This guard hides the gearmotor on a swinging arm, right beside a patient's leg. With the arm at its lowest, measure a to the rear and b up from its pivot, and depth from the fixed housing wall behind the arm. Three M5 posts end at depth 101, at (a, b) = (45, 205), (75, 96) and (248, 216).

Inside are a gearbox, 130 mm square round (347, 160) and reaching depth 99, and an 80 mm square motor on b = 160 from a = 97 to 270, with its plug reaching to a = -30. The arm plate fills depth 9 to 49, up to b = 228 and back to a = 430, and carries on downward below b = 82. From a = 268 to 429 a 2 mm cover lies on its wall side, at depth 7 to 9. Cables come up from the pivot.

From its lowest place the arm swings up 54°, which lifts this guard up to about 300 mm past the wall's top edge, and it slides along the wall at up to 1.5 m/s; you mustn't touch the wall or leave room for a finger. Stay within depth 120. It's wiped with disinfectant. 40 a year.

At 40 a year a folded tray needs no tool, so this is 2 mm 5052 aluminium, laser-cut, bent and powder-coated. The face lies on the three posts, 2 mm clear of the gearbox, and has 5.8 mm holes for their M5 screws.

Four sides fold back toward the wall. The lower side stays open, because the arm and the cables pass there. The rim is 98 mm deep overall and ends 5 mm from the wall: free to slide, and too narrow for a finger while the wall stands behind it. But the arm also lifts the rim past the wall's top, and there the guard alone is open at the back: a finger fits into the 45 mm gap above the arm plate, and the rim can shear it against the wall's edge on the way down. So the designer of the 2 mm cover on the arm's wall side is asked to enlarge it, at the same depth, to the outline of this guard's flat face above b = 86, about 624 x 185 mm. It then ends 2 mm inside the flanges: the guard slips over it, and no finger gets in between. Flush M3 screws hold it to the arm plate along its new part too, so that it can't bend out against the wall; the arm plate's designer is asked for their threads. The guard isn't to be used without this enlarged cover. A finger that lies across the wall's top edge can still be caught when the raised arm plate and guard come down past it. This guard can't cure that, so it's put to the lead engineer. The outline is about 633 x 189 mm and slopes at both ends and along the top, following the motor and arm rather than boxing them in. Each flange stops 0.3 mm short at both ends of its bend, so neighbours don't collide in folding and the corners need no welding.

The part in CadQuery (millimetres):

```python
"""Left arm cover.

x is a and y is b. z = 0 is the outside of the face, at depth 103, and z runs toward the wall.
INNER and ARM_COVER_X are the places of the wall and of that face across the robot.
"""

import math

import cadquery as cq

INNER = 475
SKIN = 2
ARM_COVER_X, ARM_COVER_GAP = 372, 5
ARM_COVER = ((495, 82), (470, 234), (163, 275), (-79, 222), (-140, 82))
COVER_PILLARS = ((45, 205), (75, 96), (248, 216))
Z = cq.Vector(0, 0, 1)


def flange(a, b, length, t, r):
    """A flange bent up from the edge a to b of a sheet that lies on XY, left of that edge."""
    along, width = (b - a).normalized(), (b - a).Length
    outer, s = t + r, math.sqrt(0.5)
    return (
        cq.Workplane(cq.Plane(origin=b, xDir=along.cross(Z), normal=along * -1))
        .moveTo(0, 0)
        .threePointArc((outer * s, outer - outer * s), (outer, outer))
        .lineTo(outer, outer + length)
        .lineTo(r, outer + length)
        .lineTo(r, outer)
        .threePointArc((r * s, outer - r * s), (0, t))
        .close()
        .extrude(width)
    )


def make_left_arm_cover():
    depth, gap = INNER - ARM_COVER_GAP - ARM_COVER_X, 0.3
    part = (
        cq.Workplane("XY")
        .polyline(ARM_COVER)
        .close()
        .offset2D(-2 * SKIN, "intersection")  # also the outline of the cover that closes the back
        .extrude(SKIN)
    )
    corners = [
        part.vertices(cq.selectors.NearestToPointSelector((x, y, 0))).val().Center()
        for x, y in ARM_COVER
    ]
    for a, b in zip(corners, corners[1:]):
        step = (b - a).normalized() * gap
        part = part.union(flange(a + step, b - step, depth - 2 * SKIN, SKIN, SKIN))
    pillar_holes = cq.Workplane("XY").pushPoints(COVER_PILLARS).circle(5.8 / 2).extrude(SKIN)
    return part.cut(pillar_holes)


result = make_left_arm_cover()
```
